Inside a sewer robot's sealed camera drum, a bought zoom camera must be fixed to the flat floor of its room. It goes in from the front, so its own screws, at the back, can't be reached once it is in. Positions count from the room's centre.

- Room: 41 wide, 45 high, 8 mm corners; 63 mm from floor to window.
- Floor: M2.5 threads at 18.5 mm above and below the centre.
- Camera: 30 wide, 31 high, 57.5 long with its lens, 85 g. M2 threads in its back at (10, 10) and (−10, −10).
- It gives off 4 W, which should reach the drum.
- Yearly need: 200.

The camera is screwed to a plate on the bench, and the plate is then screwed to the floor from the front. The two M2 screws go in from behind and are countersunk, because the plate's back lies flat on the floor. The two M2.5 heads stand just above and below the camera, with 0.75 mm between head and camera, where a long key reaches them.

Camera and room leave 63 − 57.5 = 5.5 mm. The plate takes 2, enough for an M2 countersink about 1 mm deep, and the lens stays 3.5 mm from the glass.

The M2.5 screws have (2.9 − 2.5) / 2 = 0.2 mm of play in their holes, so they centre the camera without pins. The plate fills the room's outline less 0.3 mm all round, which only guides it in. Its full face also carries the 4 W into the drum, which is why it is aluminium. It is laser-cut from 5052 sheet and anodised.

CAD program (FreeCAD, mm):

```python
"""Camera plate. x and z count from the room's centre, and y aft from the drum's axis, which lies 29 mm in front of the floor."""

import FreeCAD as App
import Part
from FreeCAD import Vector

Y = Vector(0, 1, 0)
SIDES = (1, -1)
CLEAR = {1.6: 1.8, 2: 2.4, 2.5: 2.9, 3: 3.4, 4: 4.5, 6: 6.6}
DRUM_ROOM = (20.5, 22.5, 8)
DRUM_FLOOR = 29
PLATE_T, PLATE_SCREWS, ZOOM_SCREWS = 2, [(0, s * 18.5) for s in SIDES], [(s * 10, s * 10) for s in SIDES]


def on_y(y, spots):
    return [Vector(x, y, z) for x, z in spots]


def countersunk(spots, out, m, through):
    r = CLEAR[m] / 2
    lead = (2.24 * m - CLEAR[m]) / 2
    tools = []
    for spot in spots:
        tools.append(Part.makeCylinder(r, through, spot, -out))
        tools.append(Part.makeCone(r + lead, r, lead, spot, -out))
    return tools


def make_camera_plate():
    u, v, r = (size - 0.3 for size in DRUM_ROOM)
    front = DRUM_FLOOR - PLATE_T
    plate = Part.makeBox(2 * u, PLATE_T, 2 * v, Vector(-u, front, -v))
    corners = [e for e in plate.Edges if e.BoundBox.YLength > PLATE_T / 2]
    plate = plate.makeFillet(r, corners)

    tools = [Part.makeCylinder(CLEAR[2.5] / 2, PLATE_T, spot, Y) for spot in on_y(front, PLATE_SCREWS)]
    tools += countersunk(on_y(DRUM_FLOOR, ZOOM_SCREWS), Y, 2, PLATE_T)
    for tool in tools:
        plate = plate.cut(tool)
    return plate.removeSplitter()


result = make_camera_plate()
Part.show(result)
```
